- Insulates the underside of a vacuum oven's chamber. The chamber runs at 200 °C, 175 K above the cabinet; this side may lose 70 W.
- Datum: the chamber's centre plane and the back of the cabinet's front plate. The back panel is 353.5 mm behind that plate, and the cabinet walls are 177 mm either side of centre.
- Four legs, 16 mm wide and 5 mm thick, pass down through the part, centred 129.5 mm either side. Their front faces are 44.5 and 169.5 mm back.
- Each leg ends in a toe that runs 30 mm back from its front face. The part goes on from below, over the finished legs.
- Two side boards, 20 mm thick, stand on it with their inner faces 137.5 mm from centre.
- Two loops of 1 mm wire, 98 and 288 mm back, pass under it and round the side and top boards. They hold it up.
- Height available: 52 mm.
- 400 a year.

This board has to hold back the heat of a 200 °C chamber and still pass over four legs with toes. Ceramic fibre board bears that temperature easily and is stiff enough to carry the side boards.

At 20 mm thick it loses about 0.07 × 0.110 × 175 / 0.02 = 67 W, within the 70 W allowed.

It is cut flat to 349.5 x 315 mm. The length leaves 2 mm at the front plate and at the back panel. The width reaches the outer faces of the side boards, so that these stand on it.

The four openings are 32 x 18 mm, sized for the toes and not for the legs: a slot that only fitted the 5 mm leg could not pass a 30 mm toe. That gives 1 mm all round the toe. Once the board is up, 26 mm stays open behind each leg. Together the four gaps are under 2% of the area, so I accept them.

CAD program (FreeCAD, mm):

```python
"""Bottom insulation.

Origin in the middle of the board's underside; x runs to the back, z up.
DEPTH, REAR, FRAME_YS and BOARD_Y count from the front face of the front plate,
which is PLATE (1.5 mm) ahead of the brief's datum.
"""

import FreeCAD as App
import Part
from FreeCAD import Vector

SKIN = 1
PLATE = 1.5
DEPTH = 356
REAR = DEPTH - SKIN
RING = 275
LEG_W = 16
LEG_X = (RING - LEG_W) / 2
FRAME_YS = (46, 171)
TOE = 30
BOARD = 20
BOARD_PLAY = 2
BOARD_Y = (REAR + PLATE) / 2
BOARD_L = REAR - PLATE - 2 * BOARD_PLAY


def slab(w, h, x=0, y=0):
    return Part.makeBox(w, h, BOARD, Vector(x - w / 2, y - h / 2, 0))


board = slab(BOARD_L, RING + 2 * BOARD)  # insulation
notches = [
    slab(TOE + BOARD_PLAY, LEG_W + BOARD_PLAY, y + TOE / 2 - BOARD_Y, x)
    for y in FRAME_YS
    for x in (-LEG_X, LEG_X)
]

result = board.cut(notches)
Part.show(result)
```
